This ring fixes a hollow servo motor of 11 kg to a machine, takes its 50 N m of reaction and leads its heat away; we need 400 a year. At its front face the machine has a 152 mm spigot just under 3 mm high and six M6 threads on a 165 mm circle from 25 degrees (clockwise from the top, seen from the front), reached only from behind by captive M6 x 25 screws with 10 mm of thread and a 4.5 mm waist, plus room for three M6 push-off screws on 168 mm from 60 degrees. Its rear face, 18 mm back, meets a steel shield plate 4 mm thick, whose 139.98 mm pilot reaches 6 mm forward; six M5 x 25 cap screws on 152 mm from 40 degrees must reach 12 mm into the housing behind that plate, a 4 mm dowel stands 8 mm forward at 240 degrees on the same circle, and the outside may be 200 mm.

The ring must carry heat and stay light, so I turn it from 6061-T6 tube; it weighs about 0.42 kg, where steel would weigh nearly three times that. The 140 mm bore takes the shield's pilot, and a recess 152 mm across and 3 mm deep takes the machine's spigot.

The M5 heads sit on seats 9 mm deep, which gives the 12 mm of grip in the housing and keeps the 5 mm heads below the recess's floor. Each mounting hole has a 7 mm mouth 10.5 mm deep, then 4.5 mm of M6 thread, then an 11 mm head seat. A screw's 10 mm of thread thus leaves the flange's thread before it meets the machine's, so it can draw the joint tight, and it can't fall out when undone. At 180 mm across, 2 mm of metal stands outside the head seats. Three M6 threads push the flange off the spigot. The rim also has a rounded notch at 10 degrees.

The part in CadQuery (millimetres):

```python
"""Front flange. z runs from its front face (z = 0) to the rear, x points to the top; angles run clockwise from x as seen from the front."""

import math
import cadquery as cq

CLEARANCE_HOLE = {3: 3.4, 4: 4.5, 5: 5.5, 6: 6.6}
LEAD = 0.5  # lead-in of bores, pilots and holes
DOWEL_PLAY = 0.1  # a dowel (m6) is tight in one piece (H7), has this play in the other, and is shut in at both ends
FLANGE_D, FLANGE_BORE, FLANGE_T, FLANGE_EDGE = 180, 140, 18, 0.8
REGISTER_D, REGISTER_DEPTH = 152, 3
NOTCH_ANGLE, NOTCH_R, NOTCH_CORNER = 10, 12.5, 3
TIE_PCD, TIE_ANGLES = 152, [40 + 60 * k for k in range(6)]
TIE_SIZE = 5
TIE_SEAT_D = 10
TIE_SEAT_DEPTH = 9
MOUNT_PCD, MOUNT_ANGLES = 165, [25 + 60 * k for k in range(6)]
MOUNT_SIZE, MOUNT_MOUTH_D = 6, 7
MOUNT_SEAT_D, MOUNT_SEAT_DEPTH = 11, 3
MOUNT_THREAD = 10
MOUNT_MOUTH_DEPTH = MOUNT_THREAD + 0.5  # a screw leaves the flange's thread before it meets the host's
JACK_PCD, JACK_ANGLES, JACK_SIZE = 168, [60 + 120 * k for k in range(3)], 6
DOWEL_D, DOWEL_ANGLE, DOWEL_DEPTH = 4, 240, 8  # clocks flange and shield to the housing
DOWEL_ROOM = 1
FROM_FRONT = 1
FROM_REAR = -1


def polar(radius, angle):
    return radius * math.cos(math.radians(angle)), radius * math.sin(math.radians(angle))


def on_circle(pcd, angles, z, side):
    """Places on a bolt circle in the face at z, each looking into the piece."""
    plane = cq.Plane(origin=(0, 0, z), xDir=(1, 0, 0), normal=(0, 0, side))
    return cq.Workplane(plane).pushPoints([polar(pcd / 2, side * a) for a in angles])


def bore(places, d, depth, lead=0):
    """The material to cut away for a bore at each place."""
    tool = cq.Solid.makeCylinder(d / 2, depth)
    if lead:
        tool = tool.fuse(cq.Solid.makeCone(d / 2 + lead, d / 2, lead))
    return places.eachpoint(lambda place: tool.moved(place), True)


# the notch's rounded corners: their centres lie this angle to either side of the notch
flange_r = FLANGE_D / 2
corner_r = flange_r - NOTCH_CORNER
corner_angle = math.degrees(
    math.acos((corner_r**2 + flange_r**2 - (NOTCH_R + NOTCH_CORNER) ** 2) / (2 * corner_r * flange_r))
)


def notch_end(angle):
    """Where the notch runs into the rounded corner at this angle."""
    notch = cq.Vector(*polar(flange_r, NOTCH_ANGLE))
    corner = cq.Vector(*polar(corner_r, angle))
    end = notch + (corner - notch) * (NOTCH_R / (NOTCH_R + NOTCH_CORNER))
    return end.x, end.y


low, high = NOTCH_ANGLE - corner_angle, NOTCH_ANGLE + corner_angle

flange = (
    cq.Workplane("XY")
    .moveTo(*polar(flange_r, high))
    .threePointArc(polar(flange_r, NOTCH_ANGLE + 180), polar(flange_r, low))
    .tangentArcPoint(notch_end(low), relative=False)
    .threePointArc(polar(flange_r - NOTCH_R, NOTCH_ANGLE), notch_end(high))
    .tangentArcPoint(polar(flange_r, high), relative=False)
    .close()
    .extrude(FLANGE_T)
    .faces("|Z")
    .edges()
    .chamfer(FLANGE_EDGE)
)

inside = (
    cq.Workplane("XZ")
    .polyline(
        [
            (0, 0),
            (REGISTER_D / 2, 0),
            (REGISTER_D / 2, REGISTER_DEPTH),
            (FLANGE_BORE / 2 + LEAD, REGISTER_DEPTH),
            (FLANGE_BORE / 2, REGISTER_DEPTH + LEAD),
            (FLANGE_BORE / 2, FLANGE_T - LEAD),
            (FLANGE_BORE / 2 + LEAD, FLANGE_T),
            (0, FLANGE_T),
        ]
    )
    .close()
    .revolve(360, (0, 0, 0), (0, 1, 0))
)

ties = on_circle(TIE_PCD, TIE_ANGLES, 0, FROM_FRONT)
mounts = on_circle(MOUNT_PCD, MOUNT_ANGLES, 0, FROM_FRONT)
mount_seats = on_circle(MOUNT_PCD, MOUNT_ANGLES, FLANGE_T, FROM_REAR)
jacks = on_circle(JACK_PCD, JACK_ANGLES, 0, FROM_FRONT)
dowel = on_circle(TIE_PCD, [DOWEL_ANGLE], FLANGE_T, FROM_REAR)

result = (
    flange.cut(inside)
    .cut(bore(ties, TIE_SEAT_D, TIE_SEAT_DEPTH, 0.3))
    .cut(bore(ties, CLEARANCE_HOLE[TIE_SIZE], FLANGE_T))
    .cut(bore(mounts, MOUNT_MOUTH_D, MOUNT_MOUTH_DEPTH, LEAD))
    .cut(bore(mounts, MOUNT_SIZE, FLANGE_T))
    .cut(bore(mount_seats, MOUNT_SEAT_D, MOUNT_SEAT_DEPTH))
    .cut(bore(jacks, JACK_SIZE, FLANGE_T, LEAD))
    .cut(bore(dowel, DOWEL_D + DOWEL_PLAY, DOWEL_DEPTH + DOWEL_ROOM, 0.3))
)
```
